- Carries oil from a hydraulic cylinder's barrel to a hose nipple that runs parallel to the barrel. Heights count from the barrel's axis.
- Barrel: S355 tube, 48.3 mm outside, with a flat-bottomed socket 10 mm across whose floor is at 22.15 mm, and a 6 mm oil hole below it.
- Nipple: S355, plain shank 10.95 mm across, axis at 38 mm and square to this part's own axis. Its inner end lies 2.5 mm past that axis, and a 6 mm side hole lines up with the oil hole.
- Nothing may stand higher than 60 mm.
- Oil at 207 bar, with 310 bar surges.
- Tightening the hose twists the nipple with 26 Nm.
- Rain, mud and grit outside.
- Two per cylinder, 4,000 a year.

The part must join a steel barrel and a steel nipple without leaking, so I turn it from 15 mm S355 round bar, braze the nipple in and then weld the body to the barrel.

The nipple's seat is drilled 11 mm across from the side, to 2.5 mm past the axis. That leaves a 0.05 mm gap on the diameter for the braze, and 2 mm of body either side. The lap is 7.6 mm at the flanks, where 26 Nm puts about 18 MPa into the braze.

A 6 mm passage runs up the middle and ends at the nipple's axis. The top is closed at 52 mm and rounded 3.5 mm.

At the foot, a 9.9 mm pilot drops into the barrel's socket. Above it a 45 degree bevel, 2.55 mm deep, makes room for the weld. Oil reaches only the socket's area, so it lifts the body with 1.6 kN at 207 bar, and with 2.4 kN in a 310 bar surge.

The part in FreeCAD (millimetres):

```python
"""Port body. Stands along z on the barrel, whose axis is x; the nipple points to -x."""

import FreeCAD as App
import Part
from FreeCAD import Vector

TUBE_D = 48.3
PLAY = 0.1
OIL_D = 6  # passages
PORT_SOCKET_D, PORT_SOCKET_L = 10, 2
PORT_D = 15
PORT_TOP, PORT_ROUND = 52, 3.5
NIPPLE_HEIGHT = 38
SEAT_D, SEAT_FLOOR = 11, 2.5  # brazed seat, which bears the hose nut's 26 Nm; its floor lies past the body's axis
PORT_PILOT = PORT_SOCKET_D - PLAY
PORT_BEVEL = (PORT_D - PORT_PILOT) / 2
PORT_BASE = TUBE_D / 2 - PORT_SOCKET_L

pilot = Part.makeCylinder(PORT_PILOT / 2, PORT_SOCKET_L, Vector(0, 0, PORT_BASE))
bevel = Part.makeCone(PORT_PILOT / 2, PORT_D / 2, PORT_BEVEL, Vector(0, 0, TUBE_D / 2))
head_base = TUBE_D / 2 + PORT_BEVEL
head = Part.makeCylinder(PORT_D / 2, PORT_TOP - head_base, Vector(0, 0, head_base))
top_edges = [e for e in head.Edges if e.BoundBox.ZMin > PORT_TOP - 0.01]
head = head.makeFillet(PORT_ROUND, top_edges)
port_stem = pilot.multiFuse([bevel, head])

passage = Part.makeCylinder(OIL_D / 2, NIPPLE_HEIGHT - PORT_BASE, Vector(0, 0, PORT_BASE))
seat = Part.makeCylinder(
    SEAT_D / 2, PORT_D, Vector(SEAT_FLOOR, 0, NIPPLE_HEIGHT), Vector(-1, 0, 0)
)

result = port_stem.cut(passage).cut(seat)
Part.show(result)
```
